Between a fan's outlet and the thin metal screen in front of it there is a 6.2 mm gap, where the air spreads out. Two of this piece fill the gap, back to back, the second turned over about its upright axis. Datum: centre of the face where the two meet.

- Each fills 3.1 mm and lines up with its twin.
- Fan face: 40 mm square, duct 37.5 mm. Screen: 35.8 mm air circle.
- Three 3 mm screws and a 3 mm light pipe pass on a 32 mm square; the screws clamp the stack.
- The fan has two 2.5 mm holes, 2.6 deep, at 17.2 right, 11.7 up and diagonally opposite, looking at the fan's face. The collar beyond the 0.12 mm screen has matching holes for the turned piece. These holes must align fan, screen and collar.
- The bay round it is 41.5 mm square.
- Air -40 to 70 °C, flame class V-0.
- 600,000 a year.

Clamped flat by three screws, the piece carries little but compression, so PC-ABS V0 in a simple two-plate mould is enough.

It is 39.8 mm square, just inside the fan's outline. The bore is 36.4 mm, between the duct and the screen's opening, and leaves a wall of about 1.6 mm at the middle of each side. Corner holes of 3.3 mm clear the screws and the pipe.

Two pegs on the outer face, 2.4 mm across and 2 long, enter the fan. On the turned copy they pass through the screen into the collar. Two more pegs on the meeting face enter matching holes in the twin, so one shape aligns the whole stack.

In each pair one peg is round and locates. The other is flattened to 1.2 mm along the line between them, so that shrinkage across the 41.6 mm between pegs can't jam the fit.

CAD program (CadQuery, mm):

```python
"""Spacer. The twins meet at z = 0; +z points to the fan and +y up, so +x runs left as one looks at the fan's face."""

from math import atan2, degrees
import cadquery as cq

HOLE_PITCH = 32
SPACER_T = 3.1
DRAFT = 1
CORING_D = 2.5
CORINGS = [(i * y, j * z) for y, z in ((17.2, 11.7), (11.7, 17.2)) for i in (-1, 1) for j in (-1, 1)]
SPACER_W, SPACER_R = 39.8, 4
PLENUM_D, SPACER_HOLE = 36.4, 3.3
PEGS, SEAM_PEGS, PEG_D, PEG_L = CORINGS[1:3], CORINGS[5:7], CORING_D - 0.1, 2  # they line up collar, screen, spacers and fan


def pegs(first, second):
    # the second peg is flattened toward the first, and takes up shrinkage
    return (
        cq.Workplane("XY")
        .moveTo(*first)
        .circle(PEG_D / 2)
        .moveTo(*second)
        .slot2D(PEG_D, PEG_D / 2, degrees(atan2(-second[0], second[1])))
        .extrude(PEG_L, taper=2)
    )


outline = cq.Sketch().rect(SPACER_W, SPACER_W).vertices().fillet(SPACER_R)
plenum = cq.Solid.makeCone(PLENUM_D / 2 + 0.06, PLENUM_D / 2, SPACER_T)
screw_hole = cq.Solid.makeCone(SPACER_HOLE / 2 + 0.06, SPACER_HOLE / 2, SPACER_T)
coring = cq.Solid.makeCone(CORING_D / 2, CORING_D / 2 - 0.06, SPACER_T)

spacer = (
    cq.Workplane("XY")
    .placeSketch(outline)
    .extrude(SPACER_T, taper=DRAFT)
    .cut(cq.Workplane(obj=plenum))
    .rarray(HOLE_PITCH, HOLE_PITCH, 2, 2)
    .eachpoint(screw_hole, combine="cut")
    .pushPoints([(-y, z) for y, z in SEAM_PEGS])
    .eachpoint(coring, combine="cut")
    .union(pegs(*PEGS).translate((0, 0, SPACER_T)))
    .union(pegs(*SEAM_PEGS).mirror("XY"))
)

result = spacer
```
